A chiller's pump hangs in water or glycol at −20 to 100 °C below a 120 W, 2,800 rpm motor, and this part carries its two impellers with no bearing below; 1,500 a year. Measured down from the motor's face, the motor shaft is 7.98 mm thick and ends at 23 mm, with a conical dimple in its flat at 13 mm; the lid lies at 20 to 23 mm with an 18 mm hole, and a V-ring for a 16 mm shaft sits below it. The hubs lie at 89.5 to 96 mm and 121 to 127.5 mm with a 10 mm bore spacer between them; their 10 mm bores have a flat 4.2 mm from the axis, and they must come off downward. Torque is 0.41 N·m, and downward thrust at most 473 N (0.7 bar on an 80 mm disc plus 0.4 bar on a 62 mm one).

Both impellers must turn with the motor, resist a downward pull and come off from below. I turn one piece from 304, which resists the bath, and mill the flat.

The upper part is 16 mm thick, to suit the V-ring, and clears the lid's hole by 1 mm. Its 8 mm bore is 17 mm deep, and its floor seats on the motor shaft's tip, which fixes the height. The 4 mm wall round the bore holds an M4 thread, 7 mm from the top, for a cone-point screw that enters the dimple and bears the thrust.

Below, a 9.85 mm seat 37 mm long has one flat that drives both hubs. The upper hub stops against a 3 mm shoulder. The seat ends 1 mm inside the lower hub, so a screw in the M5 thread in its end clamps the whole stack.

The seat is the thinnest section. Counting only an 8.2 mm round with the 5 mm hole, torsion is 410 × 4.1 / 382 = 4.4 MPa.

The model, in OpenSCAD:

```openscad
// Pump shaft. z = 0 is its lower end, 126.5 mm below the motor's face; z points up to the motor.

$fn = 96;

PLATE = 1.5;
LID_Z = 325;
LID_T = 3;
LID_TOP = LID_Z + LID_T;
LEAD_IN = 0.7;
PUMP_Z = 230;
PUMP_WALL = 2.5;
CASING_H = 15.5;
BUSH_T = 1.5;
VANE_H = 8;
HUB_Z = 4;
VANE_GAP = 1;
IMPELLER_H = VANE_H + PUMP_WALL;
PRESSURE_H = CASING_H + BUSH_T;
IMPELLER_Z = [PUMP_Z - PRESSURE_H + PUMP_WALL + VANE_GAP, PUMP_Z + PLATE + CASING_H + VANE_GAP];
MOTOR_TIP = 23;
MOTOR_GAP = 20;
MOTOR_Z = LID_TOP + MOTOR_GAP;
SHAFT_Z = IMPELLER_Z[0] + HUB_Z + 1;
SHAFT_D = 16;
SEAT_D = 9.85;
SEAT_FLAT = 4.1;
MOTOR_SHAFT = 8;
SEAT_L = IMPELLER_Z[1] + IMPELLER_H - SHAFT_Z;
COUPLING_L = 17;
SET_SCREW = 7;
SHAFT_TAP = 13;
SHAFT_L = MOTOR_Z - MOTOR_TIP + COUPLING_L - SHAFT_Z;  // the coupling's floor seats on the motor shaft's tip
eps = 0.01;

// A round from z0 to z1 that is d across.
module rod(d, z0, z1) {
    translate([0, 0, z0])
        cylinder(d = d, h = z1 - z0);
}

// The impellers' seat, with a lead-in and a flat.
module seat() {
    difference() {
        union() {
            cylinder(d1 = SEAT_D - 2 * LEAD_IN, d2 = SEAT_D, h = LEAD_IN);
            rod(SEAT_D, LEAD_IN, SEAT_L);
        }
        translate([SEAT_FLAT, -SEAT_D / 2, -eps])
            cube([4, SEAT_D, SEAT_L + 2 * eps]);
    }
}

module shaft() {
    difference() {
        union() {
            seat();
            rod(SHAFT_D, SEAT_L, SHAFT_L);
        }
        // motor coupling
        rod(MOTOR_SHAFT, SHAFT_L - COUPLING_L + LEAD_IN, SHAFT_L + eps);
        rod(MOTOR_SHAFT - 0.2, SHAFT_L - COUPLING_L, SHAFT_L + eps);
        // tapped hole in the seat's end
        rod(5, -eps, SHAFT_TAP);
        rod(4.2, -eps, SHAFT_TAP + 3);
        // set screw
        translate([SHAFT_D / 2, 0, SHAFT_L - SET_SCREW])
            rotate([0, 90, 0])
                cylinder(d = 4, h = 12, center = true);
    }
}

shaft();
```
